Springs that hold a robot's ball joints together pull on small wire yokes, and each yoke needs a seat that can turn on a fixed steel pin without grease; 7,200 are needed a year. The pin is 5 mm in diameter and free between the rod's head, 10 mm from the rod's axis, and a screw's flange at 18.2. The yoke is of 1.6 mm wire bent to 8 mm inside, must stay in a plane 12.6 mm from the rod's axis so that the spring clears a motor mount, and pulls square to the pin with 51 N while it swings up to 38° each way on every pick, sometimes wet.

Acetal runs dry on steel and bears water, so the seat is a plain acetal roller, turned complete in one chucking.

It is 8 mm long in a room of 8.2, and bored 5.2 for the 5 mm pin, so it turns freely without wandering. The pull is low for the material: 51 N over 5 × 8 mm² is 1.3 MPa on average. As the wire pulls 1.5 mm off the middle, the pressure rises toward the rod, to 2 × 51 / (5 × 7.5) = 2.7 MPa at that end, which is still low.

The groove's floor is 8 mm in diameter, to match the yoke, and rounded 2 mm wide for the 1.6 wire. Its flanks open slightly outward. At 13 mm outside, the rims stand 2.5 above the floor and keep the wire in.

The groove sits 1.5 mm off the middle, toward the rod, which puts the wire at 12.6. The roller must therefore go on the right way round.

CAD program (FreeCAD, mm):

```python
"""Roller. z = 0 lies at its middle, 14.1 mm from the rod's axis, and z runs away from the rod."""

import FreeCAD as App
import Part
from FreeCAD import Vector

PIN_D = 5
ROLLER_D, ROLLER_L, ROLLER_PLAY, GROOVE_D, GROOVE_W = 13, 8, 0.1, 8, 2
GROOVE_AT, GROOVE_FLANK, ROLLER_CHAMFER = -1.5, 0.25, 0.3  # the groove lies toward the rod, so that the inner spring clears the motor mount


def roller_profile():
    bore, r, floor, half = PIN_D / 2 + ROLLER_PLAY, ROLLER_D / 2, (GROOVE_D + GROOVE_W) / 2, GROOVE_W / 2
    top = ROLLER_L / 2
    outline = Part.makePolygon([
        Vector(floor, 0, GROOVE_AT + half),
        Vector(r, 0, GROOVE_AT + half + GROOVE_FLANK),
        Vector(r, 0, top - ROLLER_CHAMFER),
        Vector(r - ROLLER_CHAMFER, 0, top),
        Vector(bore, 0, top),
        Vector(bore, 0, -top),
        Vector(r - ROLLER_CHAMFER, 0, -top),
        Vector(r, 0, -top + ROLLER_CHAMFER),
        Vector(r, 0, GROOVE_AT - half - GROOVE_FLANK),
        Vector(floor, 0, GROOVE_AT - half),
    ])
    groove = Part.Arc(
        Vector(floor, 0, GROOVE_AT - half),
        Vector(floor - half, 0, GROOVE_AT),
        Vector(floor, 0, GROOVE_AT + half),
    ).toShape()
    return Part.Face(Part.Wire(outline.Edges + [groove]))


roller = roller_profile().revolve(Vector(0, 0, 0), Vector(0, 0, 1), 360)

result = roller
Part.show(result)
```
